- Front of a mains-powered bench pump's case, 180 high. It holds the controls and sheds drips. 3,000 a year.
- Datum, mm: x from the centre line, y from the front, z from the bench; s runs up faces that lean back 15°.
- Keypad face (x 61.5, s 0 at z 6): keys 14 × 16 at ±9, s 69 and 90.5; encoder bush Ø7 at s 132; rocker 19.2 × 12.9 at s 41.5; overlay 45 × 135 × 0.5 at s 84, over a 41 × 46 × 0.2 film at s 80.
- Display face (x −26, s 0 at z 118), centre s 28: frame 93 × 36 × 0.5 over pane 88 × 26 × 1.
- Boards lie 10.3 behind the faces, on 3 mm tapping screws: keys ±16, s 57 and 112; display ±46, s 14 and 42.
- Pump plate's bosses pass at x −26, 77.5 wide, z 40 to 101.
- Chassis seats x ±91.1, M4 at z 16, y 48 and 62.
- Cover's edge: y 71. Below z 150 its flanks, 3 thick, run on forward outside the shell's sides, to y 26 at the foot; their outside is at x ±101.5 at z 6 and leans in 1°. The M4 screws at y 48 hold cover and shell to the chassis, those at y 62 the shell alone.

Live parts sit behind this wall, so it is flame-retardant ABS, moulded 3 mm thick. The mould opens square to the sloping faces. Windows, film recesses and screw bosses then all draw straight, and only the side holes and the top edge need slides.

Each film lies in a recess of its own depth, so the overlay and the display frame end flush and no edge catches a cloth. The boards' distance sets the bosses: 7.3 long behind the wall, 6.3 across, cored 2.5 for the tapping screws.

The lower part of the display side stands upright as a nose, which gives the pump plate a flat face. The opening there is 79 × 66, so the bosses pass without touching and the shell carries none of the pump's load.

At the top and sides a tongue 1.5 thick reaches 5 under the cover's edge. A gutter 0.5 deep on top of it leads seam water to the sides.

CAD program (build123d, mm):

```python
"""Front shell."""

from functools import cache
from math import cos, radians, sin, tan
from build123d import *

def polar(r, angle):
    return Vector(r * cos(radians(angle)), r * sin(radians(angle)))


def pair(x, y):
    return [(x, y), (-x, y)]


FOOT, TOP, WALL, DRAFT, FINE_DRAFT, SLOPE = 6, 180, 3, 1, 0.6, 15
LEAN, RAKE = tan(radians(DRAFT)), tan(radians(SLOPE))
SEAM_Y, SEAM_GAP, TOP_HALF, BROW_R, EDGE_R = 71, 0.8, 92, 10, 4
LAP = 5
GUTTER = (2.4, 0.5)
HEAD_X, AXIS_Z, NOSE_HALF, KNEE_Z = -26, 59, 54, 118
FLANK_HALF = 101.5
LEDGE_Z = 150
SIDE_Z = 16
SIDE_Y = (48, 244)
SHELL_SCREW_Y, LIP_Y, GATE_LAND = 62, 31, (12, 2.5)
FILM = 0.5
PANE = 1
BOARD_DEPTH = 10.3
KEYPAD_X, KEYPAD, KEYPAD_S = 61.5, (45, 135), 84
KEYS = pair(9, 90.5) + pair(9, 69)
KEY = (14, 16)
KEY_FILM, KEY_FILM_T, KEY_FILM_AT = (41, 46), 0.2, [(0, 80)]
KNOB_S = 132
ROCKER_S = 41.5
ROCKER_HOLE = (19.2, 12.9)
SCREEN_S, FRAME, WINDOW, PANE_SIZE = 28, (93, 36), (83, 20), (88, 26)
DISPLAY_SCREWS, KEY_SCREWS = pair(46, 14) + pair(46, -14), pair(16, 57) + pair(16, 112)
EAR_X = 91.1
PLAY = 0.3
PLATE_T = 4.5
OPENING = (79, 66)
OPENING_Y = 11
FACING = (0, -cos(radians(SLOPE)), sin(radians(SLOPE)))
PANEL = Plane((KEYPAD_X, 0, FOOT), (1, 0, 0), FACING)
SCREEN = Plane(Vector(HEAD_X, 0, KNEE_Z) + PANEL.y_dir * SCREEN_S, (1, 0, 0), FACING)
HEAD = Plane((HEAD_X, -PLATE_T, AXIS_Z), (1, 0, 0), (0, -1, 0))
CUT = Mode.SUBTRACT


def side_x(y, z):
    return TOP_HALF + (TOP - z + y - SEAM_Y) * LEAN


def flank_x(z):
    return FLANK_HALF - (z - FOOT) * LEAN


def sides(x, y, z):
    """A place on each side of the case, its z pointing outward."""
    return [Location(Plane((s * x, y, z), (0, 1, 0), (s, 0, 0))) for s in (1, -1)]


def slab(shape, z0, z1, taper=0, on=Plane.XY):
    """The shape extruded from z0 to z1, narrowing on the way by the taper."""
    with BuildPart() as p:
        with BuildSketch(on.offset(z0)):
            add(shape)
        extrude(amount=z1 - z0)
        if taper:
            walls = lambda s: [f for f in s.faces() if abs(f.normal_at().dot(on.z_dir)) < 0.5]
            add([s.draft(walls(s), on.offset(z0), taper if z1 > z0 else -taper) for s in p.solids()], mode=Mode.REPLACE)
    return p.part


def posts(d, z0, z1, at=((0, 0),), taper=0, on=Plane.XY):
    with BuildPart() as p:
        with BuildSketch(Plane.XZ):
            Polygon((0, z0), (d / 2, z0), (d / 2 - abs(z1 - z0) * tan(radians(taper)), z1), (0, z1), align=None)
        revolve(axis=Axis.Z)
    return [on.location * Pos(*place) * p.part for place in at]


def oblong(size, r=0, at=((0, 0),), grow=0):
    with BuildSketch() as s:
        with Locations(*at):
            Rectangle(size[0] + 2 * grow, size[1] + 2 * grow)
        if r:
            fillet(s.vertices(), r + grow)
    return s.sketch


def span(x0, x1, y0, y1, both=False):
    middle = pair((x0 + x1) / 2, (y0 + y1) / 2)
    return oblong((x1 - x0, y1 - y0), at=middle if both else middle[:1])


def outline(*corners, both=False):
    """A polygon, anticlockwise, of corners (x, y) or (x, y, radius); both: its right half is given."""
    corners = [*corners, *((-c[0], *c[1:]) for c in reversed(corners) if both and c[0])]
    with BuildSketch() as s:
        Polygon(*(c[:2] for c in corners), align=None)
        for x, y, r in (c for c in corners if len(c) == 3):
            fillet(s.vertices().sort_by_distance((x, y, 0))[0], r)
    return s.sketch


def lofted(*levels, ruled=True):
    return Solid.make_loft([Pos(0, 0, z) * shape.face().outer_wire() for z, shape in levels], ruled)


def shell_plan(z, inset, back=0, narrow=0):
    """The front shell's outline at a height: the nose grows out of the sloping face."""
    behind = inset / cos(radians(SLOPE)) + back
    face, nose = (z - FOOT) * RAKE + behind, max(inset, (z - KNEE_Z) * RAKE + behind)
    rear, r = SEAM_Y - SEAM_GAP + inset, EDGE_R - inset
    with BuildSketch() as s:
        with BuildLine():
            for way in (1, -1):
                edge = HEAD_X + way * (NOSE_HALF - inset - narrow)
                x0, x1 = (way * (side_x(y, z) - inset - narrow) for y in (face, rear))
                step = Bezier((edge - 4 * way, nose), (edge, nose), (edge + way, face), (edge + 6 * way, face), weights=[1, 6, 3, 1])
                FilletPolyline(step @ 1, (x0, face), (x1, rear), radius=r)
            Line((x1, rear), (-x1, rear))
            Line(step @ 0, (2 * HEAD_X - (step @ 0).X, nose))
        make_face()
    return z, s.sketch


@cache
def shell_body(inset):
    r, knee = BROW_R - inset, KNEE_Z - inset * tan(radians(SLOPE / 2))
    arc = [polar(r, a) for a in range(SLOPE, 91, 15)]
    backs = [arc[0].X - p.X - (p.Y - arc[0].Y) * RAKE for p in arc]
    brow = [shell_plan(TOP - BROW_R + p.Y, inset, b, (EDGE_R - inset) * b / backs[-1] * 0.7) for p, b in zip(arc, backs)]
    with BuildPart() as p:
        add(lofted(shell_plan(FOOT, inset), shell_plan(knee, inset), brow[0]))
        add(lofted(*brow, ruled=False))
    return p.part


def lap(grow=0):
    """The shell's tongue under the cover's edge, over the top and down both sides, as a solid block"""
    low, high = LEDGE_Z - WALL - 20 * grow, TOP - WALL / 2 + grow
    half = lambda z: side_x(SEAM_Y, z) - WALL / 2 + grow
    return slab(outline((half(low), low), (half(high), high, 2 + grow), both=True), 2 - SEAM_Y, -SEAM_Y - LAP - 3 * grow, 0 if grow else DRAFT, Plane.XZ)


with BuildPart() as p:
    add(shell_body(0))
    add(shell_body(WALL), mode=CUT)
    add(slab(oblong((GATE_LAND[0], 2), at=[(HEAD_X - KEYPAD_X, 1)]), 0, -GATE_LAND[1], on=PANEL))  # gate land under the rim
    # The tongue, and its gutter, which leads what enters the seam to the sides
    add(lap() - slab(outline(*((side_x(SEAM_Y, z) - WALL, z) for z in (KNEE_Z, TOP - WALL)), both=True), 0, -100, on=Plane.XZ))
    rim, top, (wide, deep) = SEAM_Y - SEAM_GAP, TOP - WALL / 2, GUTTER
    add(slab(outline((rim, top), (rim, top - deep), (rim + wide - deep, top - deep), (rim + wide, top)), -TOP_HALF, TOP_HALF, on=Plane.YZ), mode=CUT)
    # Display: recesses for frame and pane, and the opening
    add(slab(oblong(FRAME, 2.5, grow=PLAY), 1, -FILM, on=SCREEN), mode=CUT)
    add(slab(oblong(PANE_SIZE, 4, grow=PLAY), 0, -FILM - PANE, on=SCREEN), mode=CUT)
    add(slab(oblong(WINDOW, 2), 0, -WALL - 1, on=SCREEN), mode=CUT)
    # Keypad: recesses for its two films, and holes for keys, encoder and rocker
    add(slab(oblong(KEYPAD, 3, [(0, KEYPAD_S)], PLAY), 1, -FILM, on=PANEL), mode=CUT)
    add(slab(oblong(KEY_FILM, 3, KEY_FILM_AT, PLAY), 0, -FILM - KEY_FILM_T, on=PANEL), mode=CUT)
    add(slab(oblong(KEY, 3, KEYS, PLAY), 0, -WALL - 1, on=PANEL), mode=CUT)
    add(posts(7.4, 0, -WALL - 1, [(0, KNOB_S)], on=PANEL), mode=CUT)
    add(slab(oblong(ROCKER_HOLE, at=[(0, ROCKER_S)]), 0, -WALL - 1, on=PANEL), mode=CUT)
    # Bosses for display and key board
    for plane, places in ((SCREEN, DISPLAY_SCREWS), (PANEL, KEY_SCREWS)):
        add(posts(6.3, 0.5 - WALL, -BOARD_DEPTH, places, DRAFT, plane))
        add(posts(2.5, -BOARD_DEPTH, 0.3 - WALL, places, FINE_DRAFT, plane), mode=CUT)
    # Opening behind the mounting plate, its sill sloping with the mould's pull
    add(HEAD.location * lofted((-PLATE_T - WALL - 1, oblong(OPENING, 6, [(0, OPENING_Y)])), (1 - PLATE_T, oblong(OPENING, 6, [(0, OPENING_Y + 5 * RAKE)]))), mode=CUT)
    # Seats for the chassis's ears, and pads under the cover's front screws
    seat = Pos(SHELL_SCREW_Y, SIDE_Z) * Rot(0, 0, -SLOPE) * span(-35, 5, -7, 3.5)
    add([slab(seat, s * EAR_X, s * (EAR_X + 2), on=Plane.YZ) for s in (1, -1)])
    lip = span(LIP_Y, SEAM_Y - SEAM_GAP, FOOT, FOOT + 2)  # shuts the gap under the cover's flanks
    add([slab(lip, s * (EAR_X + 2), s * (FLANK_HALF - WALL - 1), on=Plane.YZ) for s in (1, -1)])
    with Locations(*sides(EAR_X, SIDE_Y[0], SIDE_Z)):
        add(posts(9, 1, flank_x(SIDE_Z + 5) - WALL - EAR_X, taper=DRAFT))
        add(posts(4.5, -1, 9), mode=CUT)
    with Locations(*sides(EAR_X + WALL, SHELL_SCREW_Y, SIDE_Z)):
        add(posts(9, 0, 2) + posts(4.5, -WALL - 1, 0), mode=CUT)

result = p.part
```
